- Weather cover for a wide-angle camera on top of a vehicle's side box. Separate flat plates close its front and back.
- Datum: the box lid's top, at the camera's middle.
- Camera: a round body 62 mm across, its axis 66 mm up, on a foot 56 mm wide; 61 mm long in all.
- Its cable comes up through a grommet 24 mm across, centred 42 mm to the left.
- Lid threads: four M4, 68 mm left and right, 24 mm ahead and behind.
- An M4 fixing point is wanted in the left wall, 80 mm up.
- Room: 160 mm wide, 150 mm high, 80 mm long.
- Rain, hosing and knocks from branches.
- 40 a year.

The grommet decides the width. Its edge lies 54 mm from the middle, so the walls stand 56 mm away inside, or 116 mm over both. I keep the shell symmetrical, and one piece then suits both sides of the vehicle.

It is a single strip of 2 mm aluminium 5052-H32, laser-cut, with six folds: two feet, two walls, two slanted shoulders and a flat roof. The shoulders cut 20 mm off each upper corner, so branches slide over. The feet reach out 18 mm, where four 4.5 mm holes meet the lid's threads and a key has free access from above.

A length of 70 mm holds the camera between the end plates, which are welded in before powder coating. In the left wall a 6 mm hole takes an M4 blind rivet nut, because 2 mm of sheet is too thin for thread.

CAD program (build123d, mm):

```python
"""Pod shell."""

import math
from build123d import *

CLEAR = {3: 3.4, 4: 4.5, 5: 5.5, 6: 6.6, 8: 9, 10: 11, 12: 13.5, 16: 17.5, 20: 22}  # clearance holes
RIVET_HOLE = {3: 5, 4: 6, 5: 7, 6: 9}


def grid(us, vs):
    return [(u, v) for u in us for v in vs]


def about(middle, half):
    return middle - half, middle + half


BOX_T = 2
POD_SIDE_SCREW = (0, 80)
POD_X = 58
POD_H = 131
POD_L = 70
POD_CHAMFER = 20
POD_FOOT = 18
POD_SCREWS = grid(about(0, POD_X + 10), about(0, 24))


def spot(axis, u, v, w):
    """The point at w along the axis; u and v are the two other coordinates, in the order x, y, z."""
    return Vector(*{"x": (w, u, v), "y": (u, w, v), "z": (u, v, w)}[axis])


def sketch(axis, corners, w=0):
    """A face square to the axis through corners (u, v) or (u, v, radius)."""
    points, edges, ends = [spot(axis, c[0], c[1], w) for c in corners], [], []
    for k, (here, corner) in enumerate(zip(points, corners)):
        back, on = (points[k - 1] - here).normalized(), (points[(k + 1) % len(points)] - here).normalized()
        radius, half = corner[2] if len(corner) > 2 else 0, math.radians(back.get_angle(on)) / 2
        ends.append((here + back * (radius / math.tan(half)), here + on * (radius / math.tan(half))))
        if radius:
            edges.append(Edge.make_three_point_arc(ends[k][0], here + (back + on).normalized() * (radius / math.sin(half) - radius), ends[k][1]))
    edges += [Edge.make_line(a[1], b[0]) for a, b in zip(ends, ends[1:] + ends[:1]) if (a[1] - b[0]).length > 1e-6]
    return Face(Wire.combine(edges)[0])


def symmetric(half):
    return half + [(-c[0], *c[1:]) for c in reversed(half)]


def beside(line, distance):
    """The open polyline that runs at that distance on the left of another."""
    ways = [Vector(b[0] - a[0], b[1] - a[1]).normalized() for a, b in zip(line, line[1:])]
    normals = [Vector(-w.Y, w.X) for w in ways]
    shifts = [(a + b) * (distance / (1 + a.dot(b))) for a, b in zip(normals[:1] + normals, normals + normals[-1:])]
    return [(p[0] + s.X, p[1] + s.Y) for p, s in zip(line, shifts)]


def folded(line, thickness, radius):
    """Section of a folded sheet: one face follows the line, and the metal lies on its left."""
    turns = [(b[0] - a[0]) * (c[1] - b[1]) > (b[1] - a[1]) * (c[0] - b[0]) for a, b, c in zip(line, line[1:], line[2:])]
    near, far = ([0, *(radius + thickness * (left == outer) for left in turns), 0] for outer in (True, False))
    return [(*p, r) for p, r in zip(line, near)] + [(*p, r) for p, r in zip(beside(line, thickness), far)][::-1]


def prism(axis, corners, span, mode=Mode.ADD):
    extrude(sketch(axis, corners, span[0]), span[1] - span[0], dir=spot(axis, 0, 0, 1), mode=mode)


def rounds(axis, diameter, spots, span, mode=Mode.ADD):
    with Locations(*(Plane(spot(axis, u, v, sum(span) / 2), z_dir=spot(axis, 0, 0, 1)) for u, v in spots)):
        Cylinder(diameter / 2, abs(span[1] - span[0]), mode=mode)


def holes(axis, diameter, spots, span):
    rounds(axis, diameter, spots, span, Mode.SUBTRACT)


def pod_line():
    return symmetric([(POD_X, 0), (POD_X, POD_H - POD_CHAMFER), (POD_X - POD_CHAMFER, POD_H)])


line = symmetric([(POD_X + POD_FOOT, BOX_T), (POD_X, BOX_T), *pod_line()[1:3]])
with BuildPart() as shell:
    prism("y", folded(line, BOX_T, BOX_T), about(0, POD_L / 2))
    holes("z", CLEAR[4], POD_SCREWS, (0, BOX_T))
    holes("x", RIVET_HOLE[4], [POD_SIDE_SCREW], (-POD_X, 0))

result = shell.part
```
